If air fails, a spring throws an 8 mm pin out of the carriage and into this part, which rides on the foot of a lifting arm and so keeps the arm from falling. Take the foot's flat top and the carriage's guide face as datums, with the arm fully up. The pin's axis is 15 mm above the foot; its tip stands 7 mm out of the guide face when thrown and flush when drawn back, under a spring of up to 42 N. A rail passes 11.5 mm from the guide face, and a guide block ends 28.5 mm above the foot. The arm and its load weigh 60 N, and the lift cylinder might push down with another 295 N. If the pin is already out as the arm comes up, it must be pushed back and then drop in. One per machine, 400 a year.

The gap between guide face and rail is 11.5 mm. A 9 mm thick block fits with 1 mm to the guide face and 1.5 to the rail. It is 27 mm high, 1.5 mm short of the guide block.

The pin enters a 10 mm hole. One millimetre of play all round lets it drop in although the arm never stops at quite the same height, and costs only a millimetre of sink. The pin engages 6 mm deep, so 355 N bear at 355 / (8 × 6) = 7 MPa.

The upper edge on the pin's side has a 6.5 mm ramp at 45 degrees. The thrown pin's tip meets it half a millimetre inside its upper end and is pushed back as the arm rises.

The pin's edge scrapes over ramp and face, which would score aluminium, so the block is milled from C45 and zinc plated. Two M4 threads from below, 14 mm apart, hold it without taking room at the sides.

The part in FreeCAD (millimetres):

```python
"""Lock catch. The foot's flat top is at z = -91 and the carriage's guide face at x = -35; the pin comes out toward +x, at y = 0."""

import FreeCAD as App
import Part
from FreeCAD import Vector

NX = Vector(-1, 0, 0)
UP = Vector(0, 0, 1)
SIDES = (-1, 1)
COARSE = {3: 0.5, 4: 0.7, 5: 0.8, 6: 1, 8: 1.25, 10: 1.5, 12: 1.75, 16: 2}


def drilled(points, way, d, depth):
    return [Part.makeCylinder(d / 2, depth, p, way) for p in points]


def tapped(points, way, m, depth):
    """Blind tapped holes, with the tap drill two pitches deeper than the thread."""
    pitch = COARSE[m]
    threads = drilled(points, way, m, depth)
    cores = drilled(points, way, m - pitch, depth + 2 * pitch)
    return [thread.fuse(core) for thread, core in zip(threads, cores)]


def span(ends):
    return ends[1] - ends[0]


def mid(ends):
    return (ends[0] + ends[1]) / 2


LOCK_Z = -76
LOCK_PIN = 8
ARM_Z = (-91, 718)
CATCH_X = (-34, -25)
CATCH_W = 22
CATCH_TOP = -64
CATCH_SCREWS = [Vector(mid(CATCH_X), s * 7, ARM_Z[0]) for s in SIDES]
CATCH_HOLES = tapped(CATCH_SCREWS, UP, 4, 8) + drilled([Vector(CATCH_X[1], 0, LOCK_Z)], NX, LOCK_PIN + 2, span(CATCH_X))

back, front = CATCH_X

# the ramp pushes the lock pin back as the arm rises
corners = [(back, ARM_Z[0]), (front, ARM_Z[0]), (front, CATCH_TOP), (back + 6.5, CATCH_TOP), (back, CATCH_TOP - 6.5)]
outline = Part.makePolygon([Vector(x, CATCH_W / 2, z) for x, z in corners + corners[:1]])
part = Part.Face(outline).extrude(Vector(0, -CATCH_W, 0))
for hole in CATCH_HOLES:
    part = part.cut(hole)

result = part.removeSplitter()
Part.show(result)
```
